A servo's last reduction needs its pinion. It turns on a fixed, hardened ⌀1.5 pin, is driven by an aluminium wheel round its upper end, and drives the output. All heights in millimetres from its lower end.

Output wheel: hardened steel, 30 teeth, module 0.4, 20°, shift -0.42, face z=0 to 2.35, axis 8.252 away; ratio 30:11. Driving wheel: seat ⌀4.6 H7, z=2.65 to 5.55. The pinion rests on a ⌀2.74 nose at z=0, and the housing stops it at z=5.75.

At stall it carries 0.175 N m, often, because users jam the horn. Its play on the pin shows up at the horn, so keep it small. Greased, about 275 rpm, 100,000 pieces a year.

Eleven teeth at 8.252 mm centres need a shift of +0.55. Undercutting would end at 0.36, so the rest goes into thicker roots.

The force on a tooth is 175 / 2.2 = 80 N over 2.35 mm of face, steel on hardened steel. A soft pinion would be indented by its mate, so it is 16MnCr5, hobbed and case-hardened to 58 HRC. The bore is sized before hardening, and the case is kept to 0.06 mm, since the bore is too small to grind afterwards.

The full teeth run from z = 0 to 2.65, a little past the output wheel's face. Above that the same teeth are turned down to ⌀4.64. These stubs press 0.04 mm into the wheel's seat over 2.9 mm, and the step below them is the shoulder.

The bore is ⌀1.515, only 0.015 mm of play. The wall between bore and tooth roots is 1.16 mm. Overall length is 5.55 mm, which leaves 0.2 mm of end play.

CAD program (build123d, mm):

```python
"""Third pinion."""

import math
from collections import namedtuple
from build123d import *

LEAD_IN = 0.3
Gear = namedtuple("Gear", "module teeth shift tip_d thinning angle", defaults=[20])
COARSE = 0.4
PINION_3 = Gear(COARSE, 11, 0.55, 5.6, 0.01)
EDGE = 0.1
LARGE_SEAT_D = 4.6
STUB_PRESS = 0.04
MIDDLE_PIN_D = 1.5
SLOW_PLAY = 0.015
PINION_3_L = 5.55
WHEEL_3_T = 2.9
ON_BASE = (Align.CENTER, Align.CENTER, Align.MIN)


def polar(r, degrees):
    return r * math.cos(math.radians(degrees)), r * math.sin(math.radians(degrees))


def root_d(gear):
    return gear.module * (gear.teeth + 2 * gear.shift - 2.5)


def flank(gear, inner_d):
    """Radius and half angle of a tooth at five points of its involute."""
    alpha, pitch_d = math.radians(gear.angle), gear.module * gear.teeth
    base_d = pitch_d * math.cos(alpha)
    half = (math.pi / 2 + 2 * gear.shift * math.tan(alpha)) / gear.teeth - gear.thinning / pitch_d + math.tan(alpha) - alpha
    start, end = (math.sqrt((max(d, base_d) / base_d) ** 2 - 1) for d in (inner_d, gear.tip_d))
    rolls = [math.sqrt(start ** 2 + (end ** 2 - start ** 2) * k / 4) for k in range(5)]
    return [(base_d / 2 * math.hypot(1, t), math.degrees(half - t + math.atan(t))) for t in rolls]


def toothed(gear, inner_d=None):
    """The outline of a gear, with a tooth on +x."""
    inner_d, pitch = inner_d or root_d(gear), 360 / gear.teeth
    points, edges = flank(gear, inner_d), []
    (foot_r, foot), (tip_r, tip), root_r = points[0], points[-1], inner_d / 2
    for a in (k * pitch for k in range(gear.teeth)):
        for side in (-1, 1):
            edges.append(Edge.make_three_point_arc(*(polar(r, a + side * half) for r, half in points[::2])))
            if foot_r > root_r + 1e-6:
                edges.append(Edge.make_line(polar(root_r, a + side * foot), polar(foot_r, a + side * foot)))
        edges.append(Edge.make_three_point_arc(*(polar(tip_r, a + t) for t in (-tip, 0, tip))))
        edges.append(Edge.make_three_point_arc(*(polar(root_r, a + t) for t in (foot, pitch / 2, pitch - foot))))
    face = Face(Wire(edges))
    return face if face.normal_at().Z > 0 else -face


def round_section(points):
    """The half section of a round piece, from (radius, z) corners."""
    with BuildSketch(Plane.XZ) as section:
        with BuildLine():
            Polyline(*points, close=True)
        make_face()
    return section.sketch


gear = PINION_3
length = PINION_3_L
bore = MIDDLE_PIN_D + SLOW_PLAY
seat_d = LARGE_SEAT_D
stub_l = WHEEL_3_T
stub_on_top = True
nose_l = 0

stub_r, (end, way) = (seat_d + STUB_PRESS) / 2, (length, -1) if stub_on_top else (0, 1)
with BuildPart() as piece:
    extrude(toothed(gear), length)
    revolve(round_section([(stub_r - EDGE, end), (stub_r, end + way * LEAD_IN), (stub_r, end + way * stub_l),
                           (gear.tip_d, end + way * stub_l), (gear.tip_d, end)]), mode=Mode.SUBTRACT)
    if nose_l:
        revolve(round_section([(stub_r, length), (stub_r, length - nose_l), (gear.tip_d, length - nose_l), (gear.tip_d, length)]), mode=Mode.SUBTRACT)
    Cylinder(bore / 2, length, align=ON_BASE, mode=Mode.SUBTRACT)

result = piece.part
```
